- Holds the top of a plastic heat jacket centred round a hot glue barrel.
- Datum: barrel axis, and the top edge of the upright plate behind the barrel.
- Barrel: 58 across, up to 150 °C. The ring's mount must stay much cooler.
- Jacket: PTFE, 84 outside, 76 bore, top 1 below the datum. It grows about 1 in length when hot.
- Plate: 6 thick, from 46 to 52 behind the axis. Its top edge has M3 threads at ±7, 49 behind the axis.
- Room: the barrel's cap, 70 across, begins 12 above the datum; sensor leads inside the jacket stay 6 below it; a conduit clip is screwed to the plate's edge 20 to the left of the middle, and its near end is 16.5 from the middle.
- Load: knocks on the jacket during cartridge changes.
- Quantity: 300 a year.

A ring that also touched the barrel would carry heat straight into the mount. This one touches only the jacket and the plate. Its 64 mm bore leaves 3 mm of air round the barrel.

A spigot, 75.2 across and 5 long, enters the jacket's 76 mm bore with 0.4 play a side. The ring above it is 85 across and covers the jacket's end. Its underside lies on the datum, so the jacket has its 1 mm to grow.

A tab 24 wide reaches back over the plate's edge, where two M3 screws hold it. Corners of 6 mm radius blend it into the ring. At 9 mm high the ring stays 3 below the cap.

It is milled from 6061 plate, since the tab rules out plain turning. Bore and spigot come from one set-up, so they are concentric. Gold anodising protects the visible surface.

The part in CadQuery (millimetres):

```python
"""Upper ring. Screwed to the head plate by its tab, it centres the jacket and stands 3 clear of the hot liner."""

import cadquery as cq

CLEAR = {3: 3.4, 4: 4.5, 5: 5.5, 6: 6.6, 8: 9.0}

RING_FLAT = 46
HEAD_PLATE_T = 6
JACKET_BORE = 76
COLLAR_D, COLLAR_H, COLLAR_BORE, COLLAR_SPIGOT = 85, 9, 64, 5
TAB_HALF, TAB_SCREWS = 12, [(x, RING_FLAT + HEAD_PLATE_T / 2) for x in (-7, 7)]

tab = cq.Workplane("XY").box(
    2 * TAB_HALF, RING_FLAT + HEAD_PLATE_T, COLLAR_H, centered=(True, False, False)
)
spigot = cq.Workplane("XY").circle((JACKET_BORE - 0.8) / 2).extrude(-COLLAR_SPIGOT)

ring = (
    cq.Workplane("XY")
    .circle(COLLAR_D / 2)
    .extrude(COLLAR_H)
    .union(tab)
    .edges("|Z")
    .filter(lambda e: TAB_HALF < e.Center().y < RING_FLAT)
    .fillet(6)
    .union(spigot)
    .faces(">Z")
    .workplane(origin=(0, 0, 0))
    .hole(COLLAR_BORE)
    .pushPoints(TAB_SCREWS)
    .hole(CLEAR[3])
)

result = ring
```
